Between two sealed ball bearings on a 15 mm shaft we need a part that keeps their inner rings apart. The bearings measure 15 x 32 x 9 mm, and their facing sides are 19 mm apart, as set by shoulders in the housing. The housing's bore between them is 28 mm. The part turns with the shaft and may touch only the inner rings, whose faces are about 20 mm across. An end screw clamps the whole stack of rings and spacers along the shaft, so this part carries that clamping force. It is sealed in and never serviced. Each robot has eight such bearing pairs, which makes 2,400 parts a year.

The part is a plain tube, 19 mm long, turned and bored from 6061-T6 bar. Its length matters most: it must match the distance between the housing's shoulders, or tightening the end screw would load the balls sideways. Turning holds length and square faces in one set-up.

The outside is 20 mm, the size of the inner rings' faces. It leaves 4 mm to the housing all round, so nothing rubs. The bore is 15.1 mm, which slides over the shaft without play that matters. The wall of about 2.5 mm has a section of 135 mm², of which the chamfers leave 102 mm² at the end faces to carry the clamping force; even 5 kN would press them with only 49 MPa.

All four edges have a 0.3 mm chamfer, so that no burr lifts a ring off its face. The part runs behind seals, so it stays bare.

CAD program (build123d, mm):

```python
"""Bearing spacer."""

from build123d import *

PLATE_T = 8
BEARING = (15, 32, 9)
COLLAR_D, COLLAR = 20, (-39, -29)
SPACER_PLAY = 0.1
BEARING_GAP = PLATE_T - 2 * BEARING[2] - COLLAR[1]


def outline(corners):
    """A closed outline through corners (x, y, radius)."""
    area = sum(a[0] * b[1] - a[1] * b[0] for a, b in zip(corners, corners[1:] + corners[:1]))
    with BuildSketch() as sketch:
        Polygon(*[corner[:2] for corner in (corners if area > 0 else corners[::-1])], align=None)
        for x, y, radius in corners:
            if radius:
                fillet(sketch.vertices().sort_by_distance((x, y, 0))[0], radius)
    return sketch.sketch


def stepped(steps, bore=()):
    """Half the section of a turned piece, from steps (diameter, from, to) outside and inside."""
    outer = [(d / 2, z) for d, *ends in steps for z in ends]
    inner = [(d / 2, z) for d, *ends in bore for z in ends] or [(0, outer[0][1]), (0, outer[-1][1])]
    return Plane.XZ * outline([(r, z, 0) for r, z in outer + inner[::-1]])


def rims(part, *wanted):
    """The round edges with these (diameter, height)."""
    circles = part.edges().filter_by(GeomType.CIRCLE)
    return [e for e in circles if any(abs(2 * e.radius - d) < 1e-3 and (e.arc_center - Vector(0, 0, z)).length < 1e-3 for d, z in wanted)]


def spacer(shaft, *steps):
    bore, length = shaft + SPACER_PLAY, steps[-1][2]
    with BuildPart() as ring:
        revolve(stepped(steps, [(bore, 0, length)]), Axis.Z)
        chamfer(rims(ring, (bore, 0), (bore, length), (steps[0][0], 0), (steps[-1][0], length)), 0.3)
    return ring.part


result = spacer(BEARING[0], (COLLAR_D, 0, BEARING_GAP))
```
